- Job: one of two upright lengthwise walls in the chassis of a scissor lift. It joins the top plate to the belly plate and is the closing stop for a swing-out equipment tray.
- Datum: x from midway between the axles, rear positive; z from the ground.
- Above: top plate, underside at z 474. Below: belly plate, upper face at z 120.
- Ends: cross plates with faces at x -800 and x 730.
- Two fork tubes, 160 x 80 mm outside, cross it against the top plate, centred at x -720 and x 645.
- Cables and hoses cross at x -330, z 425, and a switch cable at x 660, z 280. Both openings take a bought 160 x 60 mm oval grommet.
- Load: the raised stack puts about 30 kN midway between axles 2.22 m apart; two walls share it.
- Indoor use, wet floors at times. 2,000 a year.

The wall works as a beam. Half of 30 kN x 2.22 m / 4 gives it 8.3 kNm at the middle.

I cut it from 10 mm S355 plate by laser, 1,530 mm long and 354 mm high, so that it fills the space between its four neighbours and can be welded to each. It needs no bends.

The fork tubes take the top 80 mm at both ends. I notch the plate there and run each notch out to the end, which leaves no thin finger beside the tube. The bending there is less than half of its peak.

Both openings are 160 x 60 mm slots for the same grommet. The cable slot lies flat and leaves 19 mm of plate above it. The switch slot stands upright below the rear notch. Taking the plate alone, without help from the top plate, bending at either slot is about 50 MPa, far below the steel's 355 MPa.

The outer face stays flat, so the tray can close against it.

The part in CadQuery (millimetres):

```python
"""Web."""

import cadquery as cq

BOTTOM = 120
UNDER = 474
PLATE = 10
BULKHEAD_X = (-805, 735)
FORK_X, FORK_W, FORK_H = (-720, 645), 160, 80
CABLE_SLOT = (-330, 425)
SLOT, SWITCH_SLOT = (160, 60), (660, 280)

x0, x1 = BULKHEAD_X[0] + PLATE / 2, BULKHEAD_X[1] - PLATE / 2
fork_x0, fork_x1 = FORK_X[0] + FORK_W / 2, FORK_X[1] - FORK_W / 2

result = (
    cq.Workplane("XZ")
    .polyline([
        (x0, BOTTOM),
        (x1, BOTTOM),
        (x1, UNDER - FORK_H),
        (fork_x1, UNDER - FORK_H),
        (fork_x1, UNDER),
        (fork_x0, UNDER),
        (fork_x0, UNDER - FORK_H),
        (x0, UNDER - FORK_H),
    ])
    .close()
    .pushPoints([CABLE_SLOT]).slot2D(*SLOT)  # cables and hoses
    .pushPoints([SWITCH_SLOT]).slot2D(*SLOT, angle=90)
    .extrude(PLATE / 2, both=True)
)
```
